- Lines the inner end of the hole through which players feed a 35 mm ball into a foosball field.
- The hole is 48 mm across, in an 18 mm MDF side wall, its centre 61 mm above the field.
- A sleeve with a 43 mm bore enters from the outer face and fills the outer 8.8 mm.
- Rod flanges of 50 mm diameter sit on the same inner face, 73.5 mm to either side and 19 mm higher. That leaves a circle of 50 mm radius free.
- Figures come to within 28 mm of the wall.
- The ball must roll through without catching; shots also strike the ring from inside.
- Visible, matching chromed trim. 10,000 a year.

The ring has to hide a raw MDF edge and survive stray shots. Chromed ABS does both, as a plain round moulding with no undercut.

Its spigot is 47 mm outside, for an easy fit in the 48 mm hole with room for glue. It reaches 8.8 mm in, so 0.4 mm remains between it and the sleeve from the other side and both flanges can seat. The bore is 43 mm, the same as the sleeve's, which gives the ball 8 mm to spare and no ledge between the two. It widens by 0.1 mm in radius toward each end for draft.

A 70 mm flange covers the hole's edge by 11 mm. It is only 3 mm thick, well clear of the figures. Its inner edge is rounded to 2.5 mm and its outer one to 1.5 mm, so a ball glances off.

The part in CadQuery (millimetres):

```python
"""Serving ring."""

import cadquery as cq

BOARD = 18
FIT = 0.2
SERVE_D = 70
SERVE_T = 3
SERVE_SPIGOT = 47

r, deep = SERVE_SPIGOT / 2, FIT - BOARD / 2

result = (
    cq.Workplane("XZ")
    .polyline([
        (r - 2, 0),
        (r - 1.9, deep),
        (r - 0.1, deep),
        (r, 0),
        (SERVE_D / 2, 0),
        (SERVE_D / 2, SERVE_T),
        (r - 1.9, SERVE_T),
    ])
    .close()
    .revolve(360, (0, 0, 0), (0, 1, 0))
    .faces(">Z").edges(cq.selectors.RadiusNthSelector(0)).fillet(2.5)
    .faces(">Z").edges(cq.selectors.RadiusNthSelector(-1)).fillet(1.5)
)
```
